- Seals the rear lid of a servo motor against dust and splashes.
- All sizes are from the motor's axis.
- The lid leaves a gap of 1.2 mm, set by a metal rim. The rim's inner edge is 44.65 mm out on the main flats and 50.5 mm on the corner flats.
- The chamber's opening lies 42.45 mm out at the sides and underside and 40.45 mm at the top. It passes inside four screw bosses of 3.75 mm radius.
- Four M4 screws pass through on a 92 mm circle at 45°.
- A round lip on the lid, 79.8 mm across, goes through the middle.
- The lid comes off for service, so the seal must lift out whole.
- 4,000 a year.

A flat seal in a fixed gap needs only the right thickness. Sheet NBR of 1.5 mm, pressed to 1.2 mm, gets a 20% squeeze. A steel-rule die cuts outline, opening and holes in one stroke, at little tooling cost.

The outer edge stays just inside the metal rim, so rubber is not trapped under it. The inner edge is 41.35 mm out at the sides and underside, 1.1 mm beyond the chamber's wall. There the seal covers the full land even if it lies a little off centre, and still clears the lid's lip. The band is 3.1 mm wide at the sides and 4 mm at the top. The screw holes are 4.5 mm, with rubber all round them, so the gasket stays one piece and the screws hold it in place.

CAD program (build123d, mm):

```python
"""Cover gasket."""

import math
from build123d import *

FRAME = 91.3  # across the flats
REAR_FLAT, REAR_EDGE_R = 54.4, 1.5  # flats of the eight-sided rear end
CLEAR = {3: 3.4, 4: 4.5}
COVER_PCD = 92
COVER_BOSS_D = 7.5
GASKET_T = 1.5
COVER_RIM = 1
SHIELD_WALL = 3.2
SHIELD_ROOF = 5.2


def mirrored(half, axis):
    """The corners of a half, followed by their images with x (axis 0) or y (axis 1) turned round."""
    return half + [tuple(-v if k == axis else v for k, v in enumerate(p)) for p in reversed(half)]


def outline(points, plane=Plane.XY):
    """A face through corners (x, y), or (x, y, radius) where the corner is rounded."""
    with BuildSketch(plane) as sketch:
        with BuildLine():
            Polyline([p[:2] for p in points], close=True)
        make_face()
        for x, y, radius in (p for p in points if len(p) == 3):
            fillet(sketch.vertices().sort_by_distance((x, y, 0))[0], radius)
    return sketch.sketch


def octagon(inset=0.0, roof=None, radius=REAR_EDGE_R):
    """Corners of the rear end's outline, moved in by inset, the top by roof."""
    side, top = FRAME / 2 - inset, FRAME / 2 - (roof or inset)
    cut = (FRAME + REAR_FLAT) / 2 - inset * math.sqrt(2)
    return mirrored([(cut - side, -side, radius), (side, side - cut, radius), (side, cut - side, radius), (cut - top, top, radius)], 0)


def chamber_outline(boss_d, radius, wall=SHIELD_WALL):
    """The mouth of the feedback chamber, passing inside the four cover screws."""
    with BuildSketch() as sketch:
        add(outline([p[:2] for p in octagon(wall, SHIELD_ROOF)]))
        with PolarLocations(COVER_PCD / 2, 4, 45):
            Circle(boss_d / 2, mode=Mode.SUBTRACT)
        fillet(sketch.vertices(), radius)
    return sketch.sketch


with BuildPart() as part:
    with BuildSketch():
        add(outline(octagon(COVER_RIM + 0.2)))
        add(chamber_outline(COVER_BOSS_D + 1.6, 2.1, SHIELD_WALL + COVER_RIM + 0.1), mode=Mode.SUBTRACT)
        with PolarLocations(COVER_PCD / 2, 4, 45):
            Circle(CLEAR[4] / 2, mode=Mode.SUBTRACT)
    extrude(amount=GASKET_T)

result = part.part
```
